Three packs of these sheets, each 36 mm long, form the magnet carrier of an eight-pole servo rotor that turns at up to 6,000 rpm inside a twelve-slot stator. They press onto a shaft seat of 26.06 mm with two opposite keys, 4 mm wide, whose tops lie 14.5 mm from the axis. Eight magnets, each 38.5 degrees wide with an inside radius of 19 mm, are glued round every pack and must be placed evenly. To reduce cogging, the packs must sit at three angles 5 degrees apart, though the keys run straight through. The flux hardly changes in this iron. Inertia should be low and balance good. Plan for 5,000 rotors a year.

Steady flux makes little eddy loss, so plain M400-50A at 0.5 mm will do: 72 sheets a pack, 216 a rotor, over a million a year from one stamping die.

Eight poles and twelve slots cog every 15 degrees, so three steps of 5 degrees cancel the main ripple. Instead of three different sheets, each sheet has three pairs of keyways, at 0, 130 and 230 degrees and opposite. Each pack uses another pair. The odd angles are whole pole pitches, less or plus 5 degrees.

The bore is 26.02 mm, 0.04 mm tight on the shaft. The core is 38 mm across. Eight ribs, 2 mm wide and 0.8 mm high, stand in the gaps between magnets and set their places. Paired keyways keep the sheet balanced.

The model, in build123d:

```python
"""Rotor lamination."""

from build123d import *

ROTOR_SHEET = 0.5
POLES = 8
ROTOR_D = 38
POLE_PITCH = 360 / POLES
POLE_RIB, SKEW = (2, 0.8), 5
KEYWAY_ANGLES = (3 * POLE_PITCH - SKEW, 0, 5 * POLE_PITCH + SKEW)  # each pack takes another pair of keyways, which steps its poles
ROTOR_KEY, ROTOR_KEY_SEAT, KEY_SIDES = (4, 104), 2.5, (0, 180)  # keys and keyways stand in opposite pairs, for balance
PACK_SEAT_D = 26
RING_TIGHT = 0.06
PACK_TIGHT = 0.04
PACK_BORE = PACK_SEAT_D + RING_TIGHT - PACK_TIGHT


def keyways():
    floor = PACK_SEAT_D / 2 - ROTOR_KEY_SEAT + ROTOR_KEY[0] + 0.3
    with BuildSketch() as notches:
        with Locations(*[Rot(0, 0, a + side) * Pos(floor - 2, 0) for a in KEYWAY_ANGLES for side in KEY_SIDES]):
            RectangleRounded(4, ROTOR_KEY[0] + 0.05, 0.3)
    return notches.sketch


with BuildPart() as lamination:
    with BuildSketch():
        Circle(ROTOR_D / 2)
        with PolarLocations(ROTOR_D / 2, POLES, POLE_PITCH / 2):
            RectangleRounded(2 * POLE_RIB[1], POLE_RIB[0], 0.3)
        Circle(PACK_BORE / 2, mode=Mode.SUBTRACT)
        add(keyways(), mode=Mode.SUBTRACT)
    extrude(amount=ROTOR_SHEET)

result = lamination.part
```
